Radio noise must not leave through the front of our drive tray. Design the shield that closes it, 200,000 a year. Datum: midway between the rails, at their front ends, mid-height; y runs rearward.

It is clamped between the plastic front body's rear face, y 8.85, and two rail flanges. The body's neck is 14 mm high, from x −33.8 to 29.9 and y −1 to 8.85; its rear wall, from y 7.45, runs on to x 34.9. Neighbouring trays carry the same shield and meet it 9.5 mm above and below mid-height; guards limit its travel to 9.1 mm. The neck has wells for spring tips, 5.5 mm wide, at x ±5.1, ±15.3 and ±25.5, y −1 to 2.2.

Clear a 2.2 mm screw at x −27, z 0, a 2.2 mm peg at x −31, z 4.6, and a 4.2 mm sleeve at x 23.5, z 0. Air passes between x −8 and 17.4, z ±5, through holes of 5 mm at most. Earth the zinc bracket, whose face is at y 7.45 behind a window at x 28.3, 3.2 mm wide and from z −3.3 to 3.7. Our presses cannot draw sheet.

Springing and conducting in one piece calls for stainless spring strip, 301, 0.15 mm thick, cut and bent in a progressive die. Bends have a 0.6 mm inside radius, four thicknesses.

Six fingers above and six below, each 5.1 mm wide, rise to 9.9 mm, so they give 0.4 mm against the neighbours. Their tips turn inward into the wells, where nothing can catch them. Slits behind the crests of the middle four fingers, and slots between the roots, let the strip flex in sections.

The air passes 18 hexagons, 3.7 mm across flats and 4.3 mm across corners, with 0.5 mm webs. A round hole would leave more metal between neighbours at the same limit.

A tongue 2.2 mm wide is bent forward through the window to press on the bracket. Bent only as far as the face at y 7.45, it would touch without force, and the bracket would not be surely earthed. So its free tip stands 0.5 mm further forward, at y 6.95, and it presses with about 0.6 N. Ears reach out to x ±33.6, so that thrust from the front passes to the roots of the rails' flanges.

CAD program (CadQuery, mm):

```python
"""EMI shield."""

from math import cos, radians, tan

import cadquery as cq

PLAY = 0.2
HOLE_D = 3.2
FLANGE_FRONT = 9
STRIP_T, STRIP_R = 0.15, 0.6
RELIEF = 0.5
SHIELD_Y = FLANGE_FRONT - STRIP_T / 2
CREST = (2.7, 9.9)
FINGER_PATH = [(SHIELD_Y, 7.7), CREST, (-0.7, 7.2), (0.7, 5.9)]
FINGER_W, FINGER_GAP_Y = 5.1, 2
FINGER_X = [(2 * i - 5) * FINGER_W for i in range(6)]
GAP_X = [x + FINGER_W for x in FINGER_X[:-1]]
SHIELD_X = FINGER_X[-1] + FINGER_W / 2
SHIELD_EAR = (33.6, 6.6)  # the ears carry thrust from the front to the roots of the flanges
SLIT_W, CREST_SLIT_Y, ROOT_SLOT_Y = 0.8, (2.5, 6.6), (6.4, 7.9)
FINGER_SLIT_Y = (0.55, 1.9)  # it stops short of the tip's bend
SLIT_FINGERS = (FINGER_X[2], FINGER_X[4])
TONGUE_X, TONGUE_Z, TONGUE_W = 28.3, (-2.8, 3.2), 2.2  # it earths the bracket
HEX_AF, HEX_PITCH = 3.7, 4.2
HEX_AT = [(c * HEX_PITCH * cos(radians(30)), r * HEX_PITCH / 2) for c in range(-2, 5) for r in range(-2, 3) if (c + r) % 2 == 0]
BAND_BACK = -1
BEZEL_BACK = FLANGE_FRONT - STRIP_T
WALL = 1.4
WALL_Y = BEZEL_BACK - WALL
NECK_Z = 7
PEG_X = 31
PEG_Z = 4.6
PEG_D = 2.2
BUTTON_X = -27
NUT_X = 23.5
SLEEVE_D = 4.2
SHIELD_HOLES = [(BUTTON_X, 0, HOLE_D), (-PEG_X, PEG_Z, PEG_D + PLAY), (NUT_X, 0, SLEEVE_D + PLAY)]
TONGUE_PRESS = 0.5  # how far the free tip stands beyond the bracket's face
TONGUE_PATH = [(SHIELD_Y, TONGUE_Z[1] + 1), (SHIELD_Y, TONGUE_Z[1]), (WALL_Y - TONGUE_PRESS + STRIP_T / 2, TONGUE_Z[0])]


def across(y):
    """The workplane at y, with x and z as its axes; a positive extrusion goes towards -y."""
    return cq.Workplane("XZ", origin=(0, y, 0))


def both_ways(half):
    """The points of an upper half, followed by their mirror images."""
    return half + [(u, -v) for u, v in reversed(half)]


def strip(x, path, width):
    """Spring strip centred on x, bent along a middle line in y and z."""
    radius = STRIP_R + STRIP_T / 2
    points = [cq.Vector(u, v) for u, v in path]
    ways = [(q - p).normalized() for p, q in zip(points, points[1:])]

    # Points of the middle line with their directions: the ends, and three for each bend
    line = [(points[0], ways[0])]
    for p, a, b in zip(points[1:-1], ways, ways[1:]):
        half_turn = a.getAngle(b) / 2
        setback = radius * tan(half_turn)
        middle = p + (b - a).normalized() * (radius / cos(half_turn) - radius)
        line += [(p - a * setback, a), (middle, (a + b).normalized()), (p + b * setback, b)]
    line.append((points[-1], ways[-1]))

    left = [(p.x - d.y * STRIP_T / 2, p.y + d.x * STRIP_T / 2) for p, d in line]
    right = [(p.x + d.y * STRIP_T / 2, p.y - d.x * STRIP_T / 2) for p, d in line]

    outline = cq.Workplane("YZ", origin=(x - width / 2, 0, 0)).moveTo(*right[0])
    for side in (left, right[::-1]):
        outline = outline.lineTo(*side[0])
        for start, middle, end in zip(side[1:-1:3], side[2:-1:3], side[3:-1:3]):
            outline = outline.lineTo(*start).threePointArc(middle, end)
        outline = outline.lineTo(*side[-1])
    return outline.close().extrude(width)


def slots(xs, width, y, z):
    """Cutters with rounded corners, centred on each of xs, from their limits in y and z."""
    return (
        cq.Workplane("XY", origin=(0, 0, z[0]))
        .pushPoints([(x, sum(y) / 2) for x in xs])
        .rect(width, y[1] - y[0])
        .extrude(z[1] - z[0])
        .edges("|Z")
        .fillet(0.3)
    )


shield = strip(0, both_ways(FINGER_PATH[::-1]), 2 * SHIELD_X)
shield = shield.union(across(FLANGE_FRONT).rect(2 * SHIELD_EAR[0], 2 * SHIELD_EAR[1]).extrude(STRIP_T))

# Gaps between the fingers, and the slits and slots that let the strip flex in sections
through = (-CREST[1] - 1, CREST[1] + 1)
shield = (
    shield.cut(slots(GAP_X, FINGER_W, (BAND_BACK, FINGER_GAP_Y), through))
    .cut(slots(GAP_X, FINGER_W, ROOT_SLOT_Y, through))
    .cut(slots(FINGER_X[1:-1], SLIT_W, CREST_SLIT_Y, through))
    .cut(slots(SLIT_FINGERS, SLIT_W, FINGER_SLIT_Y, (NECK_Z, NECK_Z + 3)))
    .cut(slots(SLIT_FINGERS, SLIT_W, FINGER_SLIT_Y, (-NECK_Z - 3, -NECK_Z)))
)

# Honeycomb, and holes for screw, peg, sleeve and tongue
holes = across(FLANGE_FRONT).pushPoints(HEX_AT).polygon(6, HEX_AF / cos(radians(30)))
for x, z, d in SHIELD_HOLES:
    holes = holes.moveTo(x, z).circle(d / 2)
holes = (
    holes.moveTo(TONGUE_X, sum(TONGUE_Z) / 2)
    .rect(TONGUE_W + 2 * RELIEF, TONGUE_Z[1] - TONGUE_Z[0] + 2 * RELIEF)
    .extrude(STRIP_T)
)
shield = shield.cut(holes)

# The tongue, drawn free, reaches through the front body's rear wall and presses on the bracket
result = shield.union(strip(TONGUE_X, TONGUE_PATH, TONGUE_W))
```
